Ninety of these a year hold the front windows on robots' camera heads, three to a robot. The window is 2 mm acrylic, 122 × 54 mm with 22 mm corners, and lies on closed-cell foam that must be squeezed from 2.4 to 1.6 mm, which takes 0.05 MPa; behind it are a 25 mm lens barrel in the middle and two 20 mm lamps, 38 mm to each side. The only threads are four M3 in the camera module, at 21 mm to each side of the lens and 14 mm above and below it, and the head works in rain, mud and knocks.

All four screws are near the middle, so the plate reaches 40 mm past them at each end and has to press the foam there by its own stiffness. The foam pushes back with about 80 N on each overhang. In 4.76 mm aluminium the end lifts by roughly 0.08 mm, a tenth of the squeeze: 0.02 mm from the overhang's own bending, and 0.06 mm because the plate also bends between the screws, where the lens opening leaves only 18 mm of its 54 mm height. A 1.5 mm sheet would bend about thirty times as far under the same push, some 2.5 mm, so it would give way until most of the 0.8 mm squeeze was lost.

The outline follows the window, so its edge is backed and shielded all round. The lens opening is 36 mm and the lamp openings 24 mm, both wider than what stands behind them, to keep the rim out of the picture and the light. At least 5 mm of metal stays between any screw and an opening.

Everything is flat, so it is laser cut from 6061, its screw holes are finished in a jig, and it is tumbled and anodised.

The part in CadQuery (millimetres):

```python
"""Camera bezel. x counts forward from the camera's tail, z up from its underside: the lens's axis is at y = 0, z = 28, and the bezel's back at x = 153.6."""

import cadquery as cq

T48 = 4.76
GASKET = 1.6
CLEAR = {3: 3.4, 4: 4.5, 5: 5.5, 6: 6.6, 8: 9, 10: 11}


def grid(us, vs):
    return [(u, v) for u in us for v in vs]


def both(*sizes):
    return [side * size for size in sizes for side in (1, -1)]


CAMERA_L = 150
CAMERA_H = 60
LENS_D, LAMP_D, LAMP_Y, LENS_Z = 25, 20, 38, 28
BEZEL_SCREWS = grid(both(21), [LENS_Z - 14, LENS_Z + 14])
WINDOW_T = 2
BEZEL_X = CAMERA_L + GASKET + WINDOW_T

start = BEZEL_X
t = T48
lens = LENS_D + 11
lamp = LAMP_D + 4
bottom, top = 1, CAMERA_H - 5

layer = (
    cq.Workplane("YZ", origin=(start, 0, 0))
    .moveTo(0, (bottom + top) / 2)
    .rect(2 * 61, top - bottom)
    .extrude(t)
    .edges("|X")
    .fillet(22)
    .pushPoints(BEZEL_SCREWS)
    .circle(CLEAR[3] / 2)
    .cutBlind(t)
    .pushPoints([(0, LENS_Z)])
    .circle(lens / 2)
    .cutBlind(t)
    .pushPoints(grid(both(LAMP_Y), [LENS_Z]))
    .circle(lamp / 2)
    .cutBlind(t)
)

result = layer
```
